- Hinge pin for either end of the hydraulic cylinder that tips a sweeper's dirt hopper. Two per machine, 200 a year.
- It passes through two steel lugs, each 8 mm thick with a 16 mm reamed bore. Over their outer faces they measure 37 mm.
- Between them sits the cylinder's eye, 20 mm wide with a 16.2 mm bore.
- Load: 15 kN across the pin, from the eye to both lugs.
- Motion: at one end the eye turns by more than 100° at each emptying, in dust and with little grease.
- It must not creep out endways, yet come out with hand tools. Both ends can be reached.

The bores fix the diameter at 16 mm, so I check whether that carries the load. The lugs' middles are 29 mm apart and the eye spreads the force over 20 mm: 15 kN × (29/4 − 20/8) mm = 71 N·m. Divided by 402 mm³ that is 177 MPa, which C45 carries.

Wear matters as much, since the eye turns on the pin in dust. The pin is turned, induction-hardened and ground to 15.96 mm, so it slides into the reamed bores.

A head of 24 mm, 3 mm thick, stops one end. The other end has an M8 thread 16 mm deep for a screw and a large washer. At the thread's end, near the middle, the hollow section sees 181 MPa. Under the head the pin is 37.3 mm long, so the washer tightens on the pin and leaves the lugs 0.3 mm of play. A 1 mm chamfer leads it in.

The pin turns freely in its bores, so with a plain round head nothing would hold it while the screw is tightened or undone. The head therefore has two milled flats, 21 mm across, for a spanner. They still leave 2.5 mm of head beside the bore.

CAD program (CadQuery, mm):

```python
"""Tip pin."""

import cadquery as cq

TIP_PIN = (16, 37.3)
HEAD_FLATS = 21  # across, for the spanner that holds the pin against its screw


def pin_profile(diameter, length):
    return [(0, -length), (diameter - 2, -length), (diameter - 0.04, 1 - length), (diameter - 0.04, 0), (diameter + 8, 0), (diameter + 8, 2.5), (diameter + 7, 3), (0, 3)]  # shank 0.04 under the bore: e8 at 16


def cylinder_pin(diameter, length):
    pin = (
        cq.Workplane("XZ")
        .polyline([(d / 2, z) for d, z in pin_profile(diameter, length)])
        .close()
        .revolve(360, (0, 0, 0), (0, 1, 0))
    )
    bore = cq.Workplane("XY", origin=(0, 0, -length)).circle(8 / 2).extrude(16)
    flats = (
        cq.Workplane("XY")
        .pushPoints([(way * (HEAD_FLATS / 2 + 5), 0) for way in (-1, 1)])
        .box(10, 30, 10)
    )
    return pin.cut(bore).cut(flats)


result = cylinder_pin(*TIP_PIN)
```
